On a small folding propeller, two blades turn on the spigots of a plastic hub. This part keeps them on.

Datum: the motor's axis and the spigots' top faces.

- Spigots: 3.3 mm across, 5.5 mm either side of the axis. Their tops stand 0.15 mm above the blades' eyes, which are 6.4 mm across.
- M1.6 × 6 screws with 3.2 mm heads pass down through the spigots. The motor's thread begins 3.55 mm below the datum and is 1.5 mm deep.
- Each blade pulls outward with 24 N at 12,000 rpm and lifts with up to 0.5 N.
- The blades must still swing at least 130° either way for folding.
- Users take it off to change a blade.
- It spins, so it must balance.
- Quantity: 400,000 a year.

The two blades pull in opposite directions, so one bar across both spigots lets the forces cancel. If it takes half of each pull, its web of 3 × 1.1 mm carries 12 N, or 3.6 MPa. I mould it in PA6, which is tough and wears well against the turning eyes.

Each end is a round of 6.4 mm that covers the blade's eye completely, so lift can't raise the blade off its spigot. The web between is narrow, which leaves the blades room to swing.

The ends are 1.8 mm thick, with a seat for the screw head sunk to leave 0.9 mm. That depth comes from the screw: 6 − 0.9 − 3.55 = 1.55 mm reaches into the motor and uses the whole 1.5 mm thread. With the head on top of the full thickness, only 0.65 mm would engage.

The bar is symmetrical about the motor's axis, so it balances and fits either way round.

The part in CadQuery (millimetres):

```python
"""Hub bar."""

import cadquery as cq

SIDES = (1, -1)
PIVOT = 5.5
EYE_D = 6.4
BAR = 1.8
BAR_SEAT = 0.9
BAR_WEB = 1.1


def make_hub_bar():
    pivots = [(s * PIVOT, 0) for s in SIDES]
    eyes = cq.Workplane("XY").pushPoints(pivots).circle(EYE_D / 2).extrude(BAR)
    return (
        cq.Workplane("XY")
        .box(2 * PIVOT, 3, BAR_WEB, centered=(True, True, False))
        .union(eyes)
        .faces(">Z")
        .workplane(origin=(0, 0, BAR))
        .pushPoints(pivots)
        .cboreHole(1.7, 3.4, BAR - BAR_SEAT)
    )


result = make_hub_bar()
```
